Design the housing for a ceramic pump sleeve. It must hold the sleeve without glue, carry its two pipe fittings, and slide on and off over the 10 mm plunger without chipping it. We use 720 a year.

Distances run forward from the mounting frame's face, on the plunger's axis.
- Frame: a 24.3 mm hole, and M3 threads on a 30 square. A neighbour stands 23.5 to one side.
- Sleeve: 16 across, from 3 to 48. At 31 it has a port on two opposite sides, on flats 7 from the axis.
- Behind the sleeve goes a lip seal, 10 x 14 x 2.2.
- Cap: M24 x 1, spigot 5.5 long. It presses a 1 mm gasket on the sleeve's end with 1300 N. A 16 x 2 O-ring lies round that end, under the gasket.
- Fittings: M10 x 1, 5 N m, collar 12.6 across, nose 7.85 below it. The nose must stop 0.15 off the sleeve.

Pressure is 6 bar; a hand may lean on the cap with 100 N. Saline gets in.

Nearly everything is round about one axis, so the barrel is turned from 316, which stands saline. Flats and ports are milled afterwards.

The fittings set the body's size. Their seats must lie 7 + 0.15 + 7.85 = 15 from the axis. A body 33 across gives flats there that are wide enough for the collars, and 7 mm of metal for the threads.

The bore is 16.05. The step under the gasket lies at 47.5, so the sleeve stands 0.5 proud and takes the cap's whole force. The O-ring's recess is 21.2 across, and 1.5 high up to the gasket, which squeezes the ring by a quarter. The body ends at 54, 0.5 short of the cap's flange.

A 24 mm pilot centres the barrel in the frame. The flange is milled to 46 square to clear the neighbour. At the rear a cone narrows from 13 to 10.5, so it centres the plunger within 0.25 before ceramic meets ceramic.

The part in FreeCAD (millimetres):

```python
"""Barrel. Its origin is the flange's seat. The throat's cone centres the plunger within 0.25 before it meets the sleeve's chamfer."""

import FreeCAD as App
import Part
from FreeCAD import Vector

LINER_D = 16
LINER_Z = (3, 48)
BARREL_D, BARREL_L, FLANGE_D, FLANGE_AF, FLANGE_T, FLANGE_SCREWS = 33, 54, 52, 46, 5, 30
PILOT_D, PILOT_H, THROAT_D, THROAT_MOUTH, ROD_SEAL_D, ROD_SEAL_Z = 24, 2, 10.5, 13, 14, 0.5
PORT_Z = 31
PORT_SEAT = 15
PORT_FLAT = 16
PORT_M = 10
PORT_TAP = 11
CAP_M = 24
CLEAR = {2: 2.4, 2.5: 2.9, 3: 3.4, 4: 4.5, 5: 5.5, 6: 6.6}
LEAD_IN = 0.3


def square(across):
    return [(i * across / 2, j * across / 2) for i in (-1, 1) for j in (-1, 1)]


def block(x, y, z):
    return Part.makeBox(abs(x[1] - x[0]), abs(y[1] - y[0]), abs(z[1] - z[0]), Vector(min(x), min(y), min(z)))


def span(size, middle=0.0):
    return (middle - size / 2, middle + size / 2)


def turned(profile):
    """A profile of (radius, z), revolved about z."""
    points = [Vector(r, 0, z) for r, z in profile]
    face = Part.Face(Part.makePolygon(points + points[:1]))
    return face.revolve(Vector(0, 0, 0), Vector(0, 0, 1), 360)


BARREL_BORE, BARREL_STEP = LINER_D + 0.05, LINER_Z[1] - 0.5
GLAND_D = 21.2
GLAND_H = 1.5
BARREL_INSIDE = [(GLAND_D / 2, BARREL_STEP), (GLAND_D / 2, LINER_Z[1] - GLAND_H), (BARREL_BORE / 2 + LEAD_IN, LINER_Z[1] - GLAND_H), (BARREL_BORE / 2, LINER_Z[1] - GLAND_H - LEAD_IN),
                 (BARREL_BORE / 2, LINER_Z[0]), (ROD_SEAL_D / 2, LINER_Z[0]), (ROD_SEAL_D / 2, ROD_SEAL_Z)]
BARREL_OUTSIDE = [(PILOT_D / 2 - 0.4, -PILOT_H), (PILOT_D / 2, 0.4 - PILOT_H), (PILOT_D / 2, 0), (FLANGE_D / 2, 0), (FLANGE_D / 2, FLANGE_T - 0.5), (FLANGE_D / 2 - 0.5, FLANGE_T),
                  (BARREL_D / 2, FLANGE_T), (BARREL_D / 2, BARREL_L - 1.2), (BARREL_D / 2 - 1.2, BARREL_L)]

r, cone = CAP_M / 2, (THROAT_MOUTH - THROAT_D) / 2
part = turned(BARREL_OUTSIDE + [(r, BARREL_L), (r, BARREL_STEP + 2), (r + 0.2, BARREL_STEP + 2), (r + 0.2, BARREL_STEP)]
              + BARREL_INSIDE + [(THROAT_D / 2, ROD_SEAL_Z), (THROAT_D / 2, cone - PILOT_H), (THROAT_MOUTH / 2, -PILOT_H)])
part = part.common(block(span(FLANGE_AF), span(FLANGE_AF), (-PILOT_H, BARREL_L)))

for s in (-1, 1):
    part = part.cut(block(span(BARREL_D), (s * PORT_SEAT, s * BARREL_D), span(PORT_FLAT, PORT_Z)))

for x, y in square(FLANGE_SCREWS):
    part = part.cut(Part.makeCylinder(CLEAR[3] / 2, FLANGE_T, Vector(x, y, FLANGE_T), Vector(0, 0, -1)))
for s in (1, -1):
    part = part.cut(Part.makeCylinder(PORT_M / 2, PORT_TAP, Vector(0, s * PORT_SEAT, PORT_Z), Vector(0, -s, 0)))

result = part
Part.show(result)
```
